Between a worm gearbox and its NEMA 145TC motor, one piece must carry the motor and guard the coupling; 2,000 are needed a year. Measured from its seat, which lies on a 0.5 mm shim on the gearbox's face, it centres in a 72 mm H7 bore and backs a 31306 bearing's cup 4 mm inside, over six M8 threads on a 90 mm circle; a 25 mm shaft passes through with a 25 x 47 x 7 mm seal, a 65 mm coupling turns from 43.5 to 119.5 mm with set screws at 57.5 and 105.5 mm, and the motor's face stands at 145.5 mm, with a 114.3 x 4 mm pilot and four 3/8-16 threads on 149.2 mm. It takes 4,000 N of worm thrust, 8.1 N m and the motor's overhung weight; leaked oil must not reach the motor, nor a rigid 12 mm finger the coupling, and a bracket lies 85 mm beside the axis over the first 60 mm.

Three jobs meet here: backing the worm's bearing, aligning the motor and guarding the coupling. One iron sand casting does all three, and the spigot and pilot are turned on it.

The 4 mm spigot bears on the bearing cup. Six M8 screws, put in from inside, share the thrust at 4,000 / 6 = 670 N each. The 106 mm floor leaves 1.5 mm beside their heads. The seal goes in from the motor side, so it can be changed with the bell in place.

The barrel has 8.5 mm walls and widens by about 1° for draft. Where it meets the 11 mm motor flange it is 128 mm across, which leaves room for the motor bolts' heads. The pilot recess is 5 mm deep, so the 4 mm pilot cannot bottom before the faces meet.

An 8 mm slot, 106 mm long, admits a 3 mm hex key to both set screws but no 12 mm finger. An 11 mm slot would stop that finger too, but a real fingertip can be thinner and gives way, and the coupling turns 30 mm behind the slot's mouth, where ISO 13857 asks 100 mm for a slot that wide. For 8 mm, 20 mm is enough. Just above 8 mm it asks 80 mm, so the slot's width has a tolerance of +0/-0.2 mm.

A 6 mm weep hole at the underside drains leaked oil ahead of the motor. The bore falls toward the motor, and the pilot recess lies 2 mm below the mouth that a hole through the barrel at 125.5 mm would have, so oil that ran past such a hole would stand against the motor's pilot. The hole's centre is therefore 140 mm from the seat, through the flange's rim, where it opens into the end of the bore and the 1 mm of recess that the pilot leaves free.

CAD program (CadQuery, mm):

```python
"""Bell."""

from math import cos, hypot, radians, sin, tan
import cadquery as cq

PLAY = 0.05  # comes off each spigot
SHIM = 0.5
EDGE = 0.4  # chamfer on cut edges that a hand meets
WORM_FACE = 90
WORM_BORE = 72
COVER_CLEAR = 9
CAP_BC = 90
WORM_BRG = (30, 72, 20.75)
WORM_BRG_Y = 65.75
IN_SEAL = (25, 47, 7)
SEAL_SUNK = 0.5  # seals go in from outside, up to a shoulder
CAP_D = 111
CAP_RECESS_D = 60
CAP_SPIGOT = WORM_FACE + SHIM - WORM_BRG_Y - WORM_BRG[2]
MOTOR_Y = 236  # motor face from the output axis
BELL_L, BELL_D, BELL_FLANGE, BELL_FLOOR, BELL_R, BELL_IN_R = MOTOR_Y - WORM_FACE - SHIM, 168, 11, 20.5, 61.5, 53
SLOT_W, SLOT_FROM, SLOT_TO = 8, 22, 128  # a wider slot would let a fingertip too near the coupling
BELL_EYE, IN_SEAL_Z, WEEP_D, WEEP_Z = 40, BELL_FLOOR - IN_SEAL[2] - SEAL_SUNK, 6, BELL_L - BELL_FLANGE / 2
C_PILOT = 114.3
C_PILOT_H = 4
C_BC = 149.2
C_CLEAR = 10.5


def eased(points):
    """A closed outline in which each corner (r, z, c) has a chamfer of c."""
    out = []
    for before, p, after in zip([points[-1], *points], points, [*points[1:], points[0]]):
        for q in (before, after)[:2 if len(p) > 2 else 1]:
            f = p[2] / hypot(q[0] - p[0], q[1] - p[1]) if len(p) > 2 else 0
            out.append((p[0] + (q[0] - p[0]) * f, p[1] + (q[1] - p[1]) * f))
    return out


def ring_of(circle, count, start=0):
    return [(circle / 2 * cos(radians(start + 360 * k / count)), circle / 2 * sin(radians(start + 360 * k / count))) for k in range(count)]


CAP_HOLES = ring_of(CAP_BC, 6)
C_HOLES = ring_of(C_BC, 4, 45)

SPIGOT = [(CAP_RECESS_D / 2, -CAP_SPIGOT), ((WORM_BORE - PLAY) / 2, -CAP_SPIGOT, 0.8), ((WORM_BORE - PLAY) / 2, 0)]  # bears on the cup of a worm bearing
BELL_RISE = (BELL_L - BELL_FLANGE - BELL_FLOOR) * tan(radians(1.2))
BELL_OUTSIDE = [(CAP_D / 2, 0), (CAP_D / 2 + 0.5, 8, 4), (BELL_R, 15, 8), (BELL_R + BELL_RISE, BELL_L - BELL_FLANGE, 3)]
BELL = [(IN_SEAL[1] / 2, BELL_FLOOR, 0.8), (IN_SEAL[1] / 2, IN_SEAL_Z), (BELL_EYE / 2, IN_SEAL_Z), (BELL_EYE / 2, 0), (CAP_RECESS_D / 2, 0), *SPIGOT,
        (BELL_D / 2, 0), (BELL_D / 2, BELL_L, 1), (C_PILOT / 2, BELL_L, 0.5), (C_PILOT / 2, BELL_L - C_PILOT_H - 1),
        (BELL_IN_R + BELL_RISE, BELL_L - C_PILOT_H - 1), (BELL_IN_R, BELL_FLOOR)]

# the space around the bell, between its seat on the gearbox and the motor flange
around = cq.Sketch().polygon(
    [(BELL_D, 0), (BELL_D, BELL_L - BELL_FLANGE), *[p[:2] for p in reversed(BELL_OUTSIDE)], (BELL_D, 0)]
)
for r, z, radius in BELL_OUTSIDE[1:]:
    around = around.reset().vertices(cq.selectors.NearestToPointSelector((r, z, 0))).fillet(radius)
around = cq.Workplane("XZ").placeSketch(around.reset()).revolve(360, (0, 0, 0), (0, 1, 0))


def is_rim(edge):
    """The outer edges of the seat on the gearbox and of the back of the motor flange."""
    return edge.geomType() == "CIRCLE" and any(
        abs(edge.radius() - r) < 0.001 and abs(edge.Center().z - z) < 0.001
        for r, z in ((CAP_D / 2, 0), (BELL_D / 2, BELL_L - BELL_FLANGE))
    )


bell = (
    cq.Workplane("XZ")
    .polyline(eased(BELL))
    .close()
    .revolve(360, (0, 0, 0), (0, 1, 0))
    .cut(around)
    .edges()
    .filter(is_rim)
    .chamfer(EDGE)
)

# screw holes
bell = bell.cut(cq.Workplane("XY").pushPoints(CAP_HOLES).circle(COVER_CLEAR / 2).extrude(BELL_FLOOR))
bell = bell.cut(cq.Workplane("XY").pushPoints(C_HOLES).circle(C_CLEAR / 2).extrude(BELL_L + 1))

# slot in the +y side, eased on the outside from its foot up
slot = (
    cq.Workplane("XZ", origin=(0, BELL_IN_R - 5, (SLOT_FROM + SLOT_TO) / 2))
    .slot2D(SLOT_TO - SLOT_FROM, SLOT_W, 90)
    .extrude(-20)
)
bell = (
    bell.cut(slot)
    .edges(cq.selectors.BoxSelector((-SLOT_W, BELL_R - 1, SLOT_FROM - 1), (SLOT_W, BELL_D, SLOT_TO + 1)))
    .sort(lambda edge: edge.Center().y)
    .chamfer(EDGE)
)

# weep hole in the -x side, through the flange's rim into the pilot recess
bell = bell.cut(cq.Workplane("YZ", origin=(0, 0, WEEP_Z)).circle(WEEP_D / 2).extrude(-BELL_D))

result = bell
```
